Two of the four rotors on a 78 g quadcopter turn anticlockwise, seen from above. Design that propeller.

- Shaft: 1.0 mm across, plain, standing 4.4 mm out of a motor can 8.5 mm across. Heights below count from the can's top.
- Thrust: 0.19 N in a hover at about 15,000 rpm with 1.2 mN m. Full throttle is 0.34 N, 20,000 rpm and 2.2 mN m; the start can peak at 4 mN m before the current limit acts.
- Room: the next rotor's axis is 84 mm away, and a shield stands 43.4 mm from the shaft. From 28 mm outward the craft's roof lies under the disc, up to 2.0 mm high.
- Owners replace it at home with a thin pry fork, and must be able to tell it from the clockwise type.
- It hits walls and furniture and should bend before it breaks.
- 120,000 a year.

Blades that strike furniture should flex, so I mould the propeller in polypropylene. At 75 mm across, it leaves 9 mm to the next disc and 5.9 mm to the shield.

The blades twist from about 20° at 6 mm radius to 9° at the tip, since the tip moves much faster through the same air. The chord is widest, 10.3 mm, at 11 mm radius and narrows to 3.2 mm. The section is a cambered aerofoil, about 1.0 mm thick at the root and 0.75 mm at the tip, so the melt still fills it. The outer blade stays about 3 mm above the can's top, clear of the roof.

The bore is 0.95 mm, with 0.03 mm either way, so it grips the shaft by 0.02 to 0.08 mm. At the start it has to resist 4 mN m / 0.5 mm = 8 N at the shaft's surface. The bore is 3.8 mm deep and bottoms on the shaft, which leaves 0.6 mm under the hub for the fork. A small pip under each blade marks the hand.

The model, in CadQuery:

```python
"""Propeller CCW. Z is the shaft's axis, and the motor can's top lies at z = 28.8."""

import cadquery as cq

CAN_L = 20
MOTOR_Z = 8.8
SHAFT_OUT = 4.4
HUB_D, HUB_Z, DOME_Z, HUB_BORE = 4.0, 29.4, 34.3, 0.95  # the bore, for a 1 mm shaft
BORE_L = MOTOR_Z + CAN_L + SHAFT_OUT - HUB_Z  # the shaft bottoms, and leaves room for a pry fork under the hub
TRAILING_EDGE = 0.25
BLADE = [  # radius, leading edge (across, height), trailing edge (across, height), thickness along the shaft, camber setting (the section gets about a third of it); the tips are as thick as the melt needs
    (1.2, 1.2, 32.9, -1.3, 31.3, 1.1, 0.1),
    (3.0, 2.3, 33.1, -3.2, 30.4, 1.1, 0.2),
    (6.0, 3.3, 33.2, -5.2, 30.1, 1.1, 0.3),
    (11.0, 3.8, 33.2, -6.1, 30.4, 1.05, 0.3),
    (17.0, 3.6, 33.1, -5.3, 30.9, 1.0, 0.3),
    (23.0, 3.1, 33.0, -4.1, 31.4, 0.95, 0.2),
    (30.0, 2.4, 32.9, -2.8, 31.9, 0.85, 0.15),
    (37.5, 1.6, 32.8, -1.6, 32.3, 0.75, 0.1),
]
PIP_D = 1.2
PIP_H = 0.3
PIP_BLADE_R = 6
LEAD_IN = 0.3


def mean_line(radius, lead_y, lead_z, trail_y, trail_z, thickness, camber):
    """The leading edge, a raised middle pole and the trailing edge, from which a blade section is drawn."""
    lead, trail = cq.Vector(radius, lead_y, lead_z), cq.Vector(radius, trail_y, trail_z)
    return lead, (lead + trail) * 0.5 + cq.Vector(0, 0, 2 * camber), trail


def blade_section(*row):
    """An aerofoil with a round nose and a thin trailing edge."""
    (lead, middle, trail), thickness, up = mean_line(*row), row[-2], cq.Vector(0, 0, 1)
    shoulder = middle * 0.4 + trail * 0.6
    upper, lower = (
        [
            lead,
            lead + up * (side * 0.7 * thickness),
            shoulder + up * (side * 0.6 * thickness),
            trail + up * (side * TRAILING_EDGE / 2),
        ]
        for side in (1, -1)
    )
    return cq.Wire.assembleEdges([
        cq.Edge.makeBezier(upper),
        cq.Edge.makeLine(upper[-1], lower[-1]),
        cq.Edge.makeBezier(lower[::-1]),
    ])


def rotor_disc(blade):
    """Hub and two blades, for an anticlockwise motor."""
    hub = (
        cq.Workplane("XZ")
        .moveTo(0, HUB_Z + BORE_L)
        .lineTo(HUB_BORE / 2, HUB_Z + BORE_L)
        .lineTo(HUB_BORE / 2, HUB_Z + LEAD_IN)
        .lineTo(HUB_BORE / 2 + LEAD_IN, HUB_Z)
        .lineTo(HUB_D / 2, HUB_Z)
        .lineTo(HUB_D / 2, DOME_Z)
        .tangentArcPoint((0, DOME_Z + HUB_D / 2), relative=False)
        .close()
        .revolve(360, (0, 0, 0), (0, 1, 0))
    )
    for angle in (0, 180):
        hub = hub.union(cq.Workplane(obj=blade).rotate((0, 0, 0), (0, 0, 1), angle))
    return hub


blade = cq.Solid.makeLoft([blade_section(*row) for row in BLADE])
plumb = cq.Edge.makeLine(cq.Vector(PIP_BLADE_R, 0, 0), cq.Vector(PIP_BLADE_R, 0, 2 * HUB_Z))
under = min(vertex.Z for vertex in plumb.intersect(blade).Vertices())

result = rotor_disc(blade)
for x in (-PIP_BLADE_R, PIP_BLADE_R):
    pip = cq.Solid.makeCone(PIP_D / 2 - 0.1, PIP_D / 2, 2.2 * PIP_H, pnt=cq.Vector(x, 0, under - PIP_H))
    result = result.union(cq.Workplane(obj=pip))
```
